Driven pulley on the hollow input shaft of a robot's base gear.

- Shaft: 45 mm, with a key 8 mm wide that stands 1.5 mm above it and bears over 12 mm of length.
- Belt: HTD, 5 mm pitch, 12 mm wide, from a 40-tooth motor pulley 80 mm away; ratio 1:1.
- The motor pulley guides the belt's lower edge; this one must guide the upper edge.
- In assembly the pulley, already on its shaft, passes through a 72 mm hole.
- Torque up to 5 N m either way, with frequent reversals; 4800 rpm.
- It must not creep along the shaft.
- It runs inside a closed pedestal, and 300 are needed a year.

The ratio fixes 40 teeth, or a pitch diameter of 40 × 5 / π = 63.7 mm. The tips come to 62.5 mm. One flange of 66.1 mm guides the belt's upper edge and still passes the 72 mm hole; with no flange at the other end, the belt slips on from there.

At 5 N m the belt pulls 5 / 0.0318 = 157 N. The key carries 5 / 0.0225 = 222 N on 1.5 × 12 mm, about 12 MPa, so aluminium will do and keeps the inertia low for reversals. The piece is turned from 6061-T6; the teeth are milled, the keyway broached and the surface anodised. At the rim the edges of the tooth grooves are rounded to a radius of 0.4 mm; sharp ones would cut into the roots of the belt's teeth.

The toothed face is 14 mm wide for the 12 mm belt. Between the tooth grooves and the keyway 5 mm of metal remain. There an M4 set screw bears on the key and stops the pulley from creeping; thread lock keeps the reversals from loosening it. It is 4 mm long, so it ends below the bottom of the groove and never touches the belt.

CAD program (build123d, mm):

```python
"""Waist pulley. In the robot z points down, so the flange is at the top."""

import math
from collections import namedtuple
from build123d import *
from build123d.topology.shape_core import SkipClean

CENTRE = (0, 0)
LEAD_IN = 0.5
PITCH = {3: 0.5, 4: 0.7, 5: 0.8, 6: 1, 8: 1.25, 10: 1.5, 12: 1, 16: 2}
DRILL_POINT = 140
WAYS = {"+X": Vector(1, 0, 0), "-X": Vector(-1, 0, 0), "+Y": Vector(0, 1, 0), "-Y": Vector(0, -1, 0), "+Z": Vector(0, 0, 1), "-Z": Vector(0, 0, -1)}


def sign(side):
    return 1 if side[0] == "+" else -1


def spot(side, level, at):
    """The point at that level along the side's axis; at gives the other two coordinates in the order x, y, z."""
    u, v = at
    return Vector(*{"X": (level, u, v), "Y": (u, level, v), "Z": (u, v, level)}[side[1]])


def seat(side, level, at=CENTRE):
    """A plane there that looks toward the side."""
    return Plane(spot(side, level, at), x_dir=(0, 1, 0) if side[1] == "X" else (1, 0, 0), z_dir=WAYS[side])


def polar(radius, angle, about=CENTRE):
    return (about[0] + radius * math.cos(math.radians(angle)), about[1] + radius * math.sin(math.radians(angle)))


def rod(side, start, end, d, at=CENTRE, d_end=None):
    """A cylinder or cone along the side's axis, d across at start."""
    plane, length = seat(("+" if end > start else "-") + side[1], start, at), abs(end - start)
    return Solid.make_cylinder(d / 2, length, plane) if d_end in (None, d) else Solid.make_cone(d / 2, d_end / 2, length, plane)


def block(x0, x1, y0, y1, z0, z1):
    return Solid.make_box(abs(x1 - x0), abs(y1 - y0), abs(z1 - z0), Plane((min(x0, x1), min(y0, y1), min(z0, z1))))


def polygon(side, level, points, radius=0):
    wire = Wire.make_polygon([spot(side, level, p) for p in points])
    return Face(wire).fillet_2d(radius, wire.vertices()).outer_wire() if radius else wire


def frame(side, level, box, radius=0, grow=0):
    """The rounded rectangle u0, u1, v0, v1."""
    u0, u1, v0, v1 = box
    return polygon(side, level, [(u0 - grow, v0 - grow), (u1 + grow, v0 - grow), (u1 + grow, v1 + grow), (u0 - grow, v1 + grow)], radius and radius + grow)


def prism(wire, side, length):
    return Solid.extrude(Face(wire), WAYS["+" + side[1]] * length)


def slab(side, start, end, box, radius=0, taper=0):
    """A rounded block from start to end, smaller by taper a side at the end."""
    if taper and radius:
        return Solid.make_loft([frame(side, start, box, radius), frame(side, end, box, radius, -taper)], ruled=True)
    if taper:
        u0, u1, v0, v1 = box
        low, high = ([spot(side, level, p) for p in ((u0 + t, v0 + t), (u1 - t, v0 + t), (u1 - t, v1 - t), (u0 + t, v1 - t))] for level, t in ((start, 0), (end, taper)))
        return Solid(Shell([Face(Wire.make_polygon(points)) for points in (low, high, *((low[k - 1], low[k], high[k], high[k - 1]) for k in range(4)))]))
    return prism(frame(side, start, box, radius), side, end - start)


def spun(profile, side="+Z", at=CENTRE, radius=0):
    """The profile (radius, level) turned about the side's axis; radius rounds its corners."""
    wire = Wire.make_polygon([spot(side, level, (at[0] + r, at[1])) for r, level in profile])
    face = Face(wire)
    if radius:
        face = face.fillet_2d(radius, [v for v in face.vertices() if any(r > 0 and (Vector(v) - spot(side, level, (at[0] + r, at[1]))).length < 1e-6 for r, level in profile)])
    return Solid.revolve(face, 360, Axis(spot(side, 0, at), WAYS["+" + side[1]]))


def whole(shape):
    """The one solid that a boolean leaves, without its crumbs."""
    solids = [s for part in (shape if isinstance(shape, list) else [shape]) for s in part.solids()]
    return max(solids, key=lambda s: s.volume) if len(solids) > 1 else solids[0]


def joined(first, *others):
    with SkipClean():
        return whole(first.fuse(*others))


Cut = namedtuple("Cut", "kind side top floor where size note", defaults=(None,))


def groove_ends(cut):
    radius, start, end, about = cut.where
    return [polar(radius, angle, about) for angle in (start, end)]


def groove_outline(cut):
    (radius, start, end, about), half = cut.where, cut.size / 2
    wall = lambda r, a, b: [polar(r, angle, about) for angle in (a, (a + b) / 2, b)]
    tip = lambda a, turn: [polar(half, a + turn + k, polar(radius, a, about)) for k in (0, 90, 180)]
    return Wire([Edge.make_three_point_arc(*(spot(cut.side, cut.floor, p) for p in arc))
        for arc in (wall(radius + half, start, end), tip(end, 0), wall(radius - half, end, start), tip(start, 180))])


def tapped(side, top, floor, m, points):
    return Cut("tap", side, top, floor, points, m)


def drill_size(cut):
    """Diameter of the drill that opens a hole, and how far it goes past the hole's floor."""
    return {"tap": lambda: (cut.size - PITCH[cut.size], 2.5 * PITCH[cut.size]), "ream": lambda: (cut.size - 0.2, 1)}.get(cut.kind, lambda: (cut.size, 0))()


def drill_point(d):
    return d / 2 / math.tan(math.radians(DRILL_POINT / 2))


def removed(cut):
    """The solids that a cut takes away."""
    kind, side, top, floor, where, size, mouth = cut
    up = sign(side)
    if kind == "pocket":
        return [slab(side, top, floor, where, size)]
    if kind == "recess":
        return [Solid.extrude(where, WAYS["+" + side[1]] * (top - floor))]
    if kind == "groove":
        return [joined(prism(groove_outline(cut), side, top - floor), *(rod(side, top, floor, cut.note, p) for p in groove_ends(cut)))]
    if kind == "notch":
        a, b = (spot(side, floor, p) for p in where)
        along, across = (b - a).normalized() * size / 2, (b - a).normalized().cross(WAYS[side]) * size / 2
        ends = [Edge.make_three_point_arc(p + across, p + along * s, p - across) for p, s in ((a, -1), (b, 1))]
        return [prism(Wire([*ends, *(Edge.make_line(a + across * s, b + across * s) for s in (1, -1))]), side, top - floor)]
    if kind in ("bore", "back bore", "line bore", "lead-in"):
        r = size / 2
        wall = [(r, top)] if mouth is None else [(r, mouth - up * LEAD_IN), (r + LEAD_IN + 0.2, mouth + up * 0.2), (r + LEAD_IN + 0.2, top)]
        return [spun([(0, floor), (r, floor), *wall, (0, top)], side, where)]
    if kind in ("rim", "ring groove"):
        return [spun([(mouth / 2, floor), (size / 2, floor), (size / 2, top), (mouth / 2, top)], side, where)]
    if kind == "counterbore":
        return [rod(side, top, floor, size, p) for p in where]
    d, past = drill_size(cut)
    end = floor - up * past
    step = [(d / 2, floor), (size / 2, floor)] if past else []
    return [spun([(0, end - up * drill_point(d)), (d / 2, end), *step, (size / 2, top + up * 0.3), (0, top + up * 0.3)], side, p) for p in where]


def machine(cuts):
    """Takes the cuts off the part that is being built."""
    with SkipClean():
        for cut in cuts:
            add(removed(cut), mode=Mode.SUBTRACT, clean=False)


def turned(profile, cuts=()):
    """A piece turned about z from its half section (radius, z), then drilled."""
    with BuildPart() as part:
        with BuildSketch(Plane.XZ):
            Polygon(*profile, align=None)
        revolve(axis=Axis.Z)
        machine(cuts)
    return part.part


Motor = namedtuple("Motor", "watts torque frame length pilot circle screw shaft stub flange rotor plugs grams")
MOTOR_750 = Motor(750, 2.4, 80, 115, 70, 90, 6, 19, 35, 8, (44, 44), 94, 2900)  # axis 1
MOTOR_150 = Motor(150, 0.48, 40, 104, 30, 46, 3, 8, 25, 5, (20, 46), 86, 740)  # axis 4
KEYS = {8: (3, 1.2), 14: (5, 2), 19: (6, 2.5), 25: (5, 1), 45: (8, 1.5)}  # shaft: width of its key, height above it
Reducer = namedtuple("Reducer", "size ratio outer outer_circle screw count ring inner inner_circle length cup shaft bore reach seal o_ring grams")
REDUCER = {
    1: Reducer(32, 80, 142, 132, 5, 12, 22, 110, 100, 40, 81, 45, 36, (1, 77), (27.5, 6), (82, 2), (1130, 1420, 740)),
    2: Reducer(32, 100, 142, 132, 5, 12, 22, 110, 100, 40, 81, 32, 19, (8, 39), (28, 6), (86, 2), (1150, 1380, 570)),
    3: Reducer(25, 80, 110, 102, 4, 12, 14, 85, 77, 34, 63, 14, 0, (1, 60), (18.5, 5), (64, 2), (520, 760, 320)),
    4: Reducer(17, 50, 80, 74, 3, 12, 11, 60, 54, 27, 43, 25, 19, (1, 49), (17, 6), (44, 1.5), (225, 305, 135)),
    5: Reducer(17, 80, 80, 74, 3, 12, 7, 60, 54, 26.5, 43, 8, 0, (1, 37.5), (11, 5), (44, 1.5), (175, 280, 75)),
    6: Reducer(14, 50, 70, 64, 3, 8, 7, 52, 46, 24, 35, 16, 8, (1, 23), None, (36, 1.5), (130, 205, 62)),
}
Belt = namedtuple("Belt", "pitch teeth motor_teeth centres width")
BELT = {1: Belt(5, 40, 40, 80, 12), 3: Belt(5, 24, 24, 200, 12), 4: Belt(3, 40, 22, 45.7, 6), 5: Belt(3, 26, 26, 150, 6)}
Tooth = namedtuple("Tooth", "line depth groove back face flange screw")
TOOTH = {5: Tooth(0.57, 2.2, 3, 1.6, 14, 1.5, 4), 3: Tooth(0.38, 1.3, 2, 1.2, 7, 1, 3)}


def keyed(d, z0, z1, play=0.0):
    """The key on a shaft, or with play its keyway."""
    width, height = KEYS[d]
    return block(0, d / 2 + height + play, -(width + play) / 2, (width + play) / 2, z0, z1)


def tip_radius(pitch, teeth):
    return teeth * pitch / (2 * math.pi) - TOOTH[pitch].line


PULLEYS = {name: (BELT[axis].pitch, BELT[axis].motor_teeth if "motor" in name else BELT[axis].teeth, d) for name, axis, d in (
    ("Waist pulley", 1, REDUCER[1].shaft), ("Waist motor pulley", 1, MOTOR_750.shaft), ("Elbow pulley", 3, REDUCER[3].shaft), ("Roll pulley", 4, REDUCER[4].shaft),
    ("Roll motor pulley", 4, MOTOR_150.shaft), ("Wrist pulley", 5, REDUCER[5].shaft))}  # pitch, teeth, bore
PULLEY_RIM = 1.8  # of the flange over the tips
KEY_PLAY = 0.04
GROOVE_EDGE = 0.4  # radius of the grooves' edges at the rim, which spares the roots of the belt's teeth


def pulley_profile(name):
    """Teeth from z = 0 up, the flange under them."""
    pitch, teeth, d = PULLEYS[name]
    r, t, c = tip_radius(pitch, teeth), TOOTH[pitch], 0.3
    return [(d / 2 + c, -t.flange), (r + PULLEY_RIM, -t.flange), (r + PULLEY_RIM, 0), (r, 0), (r, t.face), (d / 2 + c, t.face), (d / 2, t.face - c), (d / 2, c - t.flange)]


def pulley_screw(name):
    """Thread and length of the set screw, and the radius of the key that it bears on."""
    pitch, _, d = PULLEYS[name]
    t, key = TOOTH[pitch], d / 2 + KEYS[d][1]
    return t.screw, t.screw, key


def pulley_cuts(name):
    pitch, teeth, _ = PULLEYS[name]
    m, _, key = pulley_screw(name)
    return [tapped("+X", tip_radius(pitch, teeth), key - 2 * PITCH[m], m, [(0, TOOTH[pitch].face / 2)])]


name = "Waist pulley"

pitch, teeth, d = PULLEYS[name]
r, t = tip_radius(pitch, teeth), TOOTH[pitch]
with BuildPart() as part:
    add(turned(pulley_profile(name)))
    add(keyed(d, -5, 20, KEY_PLAY), mode=Mode.SUBTRACT)
    with BuildSketch():
        with PolarLocations(r - t.depth + t.groove / 2 + 1, teeth):
            SlotCenterToCenter(2, t.groove)  # round-bottomed HTD groove
    extrude(amount=t.face, mode=Mode.SUBTRACT)
    fillet([e for e in part.edges().filter_by(Axis.Z) if abs(math.hypot((e @ 0).X, (e @ 0).Y) - r) < 0.01], GROOVE_EDGE)
    machine(pulley_cuts(name))  # after the rounding, as the screw's hole breaks two of the edges

result = part.part
```
